A moulded plastic fan hub is screwed to its motor by four M5 screws on a 58 mm circle. Their heads are 9.5 across and would sink into the plastic over the years, and the screws would loosen. Design something to go between heads and hub.

The hub's outer face is flat to a radius of 45 and its floor is 3 thick. The moulding's gate leaves a rough mark in the centre, up to 15 across, which must not lift the part. The screws are 12 long and need at least 6 of thread in the motor.

It turns at 1,900 rpm in air that may be humid, so keep it light and symmetrical. Four fans per cooler, 2,400 a year.

One ring under all four heads is easier to fit than four loose washers, and it cannot turn with a screw. It is 1.5 mm S235, laser-cut, tumbled and zinc-plated against the humid air.

The outside diameter is 76, which stays on the hub's flat and leaves 6 of steel outside each hole. The centre is open to 36, well clear of the gate mark, and that also saves weight where the plate would do nothing. Four 5.5 holes on the 58 circle match the screws.

A bare head presses on 47 mm² of plastic. The ring offers about 850 mm² for each screw, though most of the load stays near the heads. With 1.5 of plate and 3 of hub, a 12 screw still has 7.5 in the motor. The shape is the same at every quarter turn, so it adds no imbalance of its own.

CAD program (FreeCAD, mm):

```python
"""Hub plate. Spreads the screws' clamp over the plastic hub."""

import math

import FreeCAD as App
import Part
from FreeCAD import Vector

T = 1.5
ROTOR_PCD = 58
HUB_PLATE_D, HUB_PLATE_HOLE = 76, 36

plate = Part.makeCylinder(HUB_PLATE_D / 2, T)
holes = [Part.makeCylinder(HUB_PLATE_HOLE / 2, T)]
for angle in (45, 135, 225, 315):
    a = math.radians(angle)
    pos = Vector(ROTOR_PCD / 2 * math.cos(a), ROTOR_PCD / 2 * math.sin(a), 0)
    holes.append(Part.makeCylinder(5.5 / 2, T, pos))

result = plate.cut(holes)
Part.show(result)
```
